The fixed half of a quadcopter's outrunner motor is built on this part, which joins the stator and two bearings to an arm. Measured up from the arm's top on the motor's axis, four M3 screws on a 19 mm circle reach 4 mm high; the bearings, 5 x 11 x 5 mm, lie at 1.5 to 6.5 and 14.2 to 19.2 mm; the stator has a 13.5 mm bore and sits at 7.2 to 19.2 mm, with windings down to 4.8 mm outside a radius of 8 mm. Three 2.2 mm leads leave side by side toward the body, partly below the 4 mm level, while the rotor pulls the lower bearing up with as much as 49 N (30 N of thrust and up to 19 N from the spring that preloads the bearings) and the stator reacts 0.33 N m; the yearly number is 8,000.

Both bearings and the stator must share one axis, so a single turned piece carries them all. I use 7075 aluminium, anodised: the tube wall between bearing and stator is only 1.2 mm.

The bearings press in from both ends against a shoulder of 9.8 mm bore. The lower one pushes up on it with the thrust and the preload: 49 N over about 20 mm² is 2.5 MPa. The stator slides over the tube with 0.04 mm for adhesive and rests on a 15.4 mm step, which sets its height and stays inside the windings. At the bond, 0.33 N m is 49 N over 509 mm², or 0.1 MPa.

The foot is 26 mm across and 4 mm thick, so the screws use its full depth. Four milled scallops leave a lug round each thread. They save weight, and the leads drop through one of them to the arm.

CAD program (build123d, mm):

```python
"""Motor base. A four-lugged foot and the bearing tube; the leads leave between two lugs."""

from build123d import *

LEAD_IN = 0.3
MOTOR_PCD = 19
BASE_D, BASE_T, SCALLOP_D, SCALLOP_AT = 26, 4, 10, 13.5
STATOR_H = 12
STATOR_BORE = 13.5
STATOR_Z = 7.2
STATOR_SEAT_D = 15.4
BOND_GAP = 0.04
TUBE_D, TUBE_TOP = STATOR_BORE - BOND_GAP, STATOR_Z + STATOR_H
BEARING_D = 11
BEARING_W = 5
BEARING_SEAT_D, BEARING_STOP_D = BEARING_D - 0.012, 9.8  # N7 seats on either side of a shoulder
LOW_BEARING_Z, HIGH_BEARING_Z = 1.5, TUBE_TOP - BEARING_W
UP = (Align.CENTER, Align.CENTER, Align.MIN)


def section(points):
    """A half section (radius, z) to revolve about z."""
    return Face(Wire.make_polygon([(r, 0, z) for r, z in points]))


seat, stop, tube, lead = BEARING_SEAT_D / 2, BEARING_STOP_D / 2, TUBE_D / 2, LEAD_IN
with BuildPart() as base:
    revolve(section([(seat + lead, 0), (BASE_D / 2, 0), (BASE_D / 2, BASE_T - lead), (BASE_D / 2 - lead, BASE_T), (STATOR_SEAT_D / 2, BASE_T), (STATOR_SEAT_D / 2, STATOR_Z),
                     (tube, STATOR_Z), (tube, TUBE_TOP - lead), (tube - lead, TUBE_TOP), (seat + lead, TUBE_TOP), (seat, TUBE_TOP - lead), (seat, HIGH_BEARING_Z),
                     (stop, HIGH_BEARING_Z), (stop, LOW_BEARING_Z + BEARING_W), (seat, LOW_BEARING_Z + BEARING_W), (seat, lead)]), Axis.Z)
    with PolarLocations(SCALLOP_AT, 4):
        Cylinder(SCALLOP_D / 2, BASE_T, align=UP, mode=Mode.SUBTRACT)
    with PolarLocations(MOTOR_PCD / 2, 4, 45):
        Cylinder(1.5, BASE_T, align=UP, mode=Mode.SUBTRACT)  # M3

result = base.part
```
